- Sits between a valve's piston and its two closing springs, and keeps the springs captive when the drive is opened.
- Heights count from the piston's seat, valve shut.
- Piston: a well 50 mm wide and 7.5 mm deep, with a 22 mm hole in its floor.
- Springs: the outer 48.5 mm outside, the inner 38.5 mm outside and 31.7 mm inside. Their lower ends stand at 1.5 mm. Together they press with 535 N shut, 860 N open.
- Cap above: a 12 mm post ends at 52.5 mm, with an 18 mm washer, 2 mm thick, under it. The cap's roof is at 101.5 mm. The piston rises 45 mm towards both.
- The four screws that hold the cap down have 5.7 mm of thread engaged. They must be free of spring load after 3 mm at most.
- Dry air, 200 °C; 500 a year.

To cage the springs, the cup has to hook onto the cap's post without touching it in service. It is a tube with a flange at the foot and an inward lip at the top. The lip's 13 mm hole passes the 12 mm post but not the 18 mm washer. Its underside stands 1.5 mm above the washer, so the pack grows by 1.5 mm and the screws go slack with 4.2 mm of thread left.

At 56 mm high, the cup stays 0.5 mm below the roof when the valve is open. The tube is 30 mm outside, which guides the inner spring, and 26 mm inside, which clears the washer.

The flange is 49.6 mm wide and 1.5 mm thick. On the piston it is backed up. Caged, it carries about 525 N by itself and bends at the tube with some 80 MPa, which 6061-T6 bears. The cup is turned and hard anodised.

The model, in build123d:

```python
"""Spring cup. Carries the springs and guides the inner one. Off the piston, its lip comes to rest on the washer of the cap's post."""

from build123d import *

STROKE = 45
HOUSING_L = 115
WELL_H = 7.5
PISTON_TOP = HOUSING_L - STROKE
CUP_SEAT = PISTON_TOP - WELL_H
CUP_D, CUP_BORE, CUP_HOLE, CUP_LIP, CUP_FLANGE_D, CUP_FLANGE_T, CAGE_TRAVEL = 30, 26, 13, 2, 49.6, 1.5, 1.5
CUP_H = HOUSING_L - CUP_SEAT + CAGE_TRAVEL + CUP_LIP


def turned(*outline):
    """A solid of revolution about z, from (diameter, height) corners."""
    with BuildPart() as p:
        with BuildSketch(Plane.XZ):
            Polygon(*[(d / 2, z) for d, z in outline], align=None)
        revolve()
    return p.part


result = turned((CUP_BORE, 0), (CUP_FLANGE_D, 0), (CUP_FLANGE_D, CUP_FLANGE_T), (CUP_D, CUP_FLANGE_T), (CUP_D, CUP_H),
              (CUP_HOLE, CUP_H), (CUP_HOLE, CUP_H - CUP_LIP), (CUP_BORE, CUP_H - CUP_LIP))
```
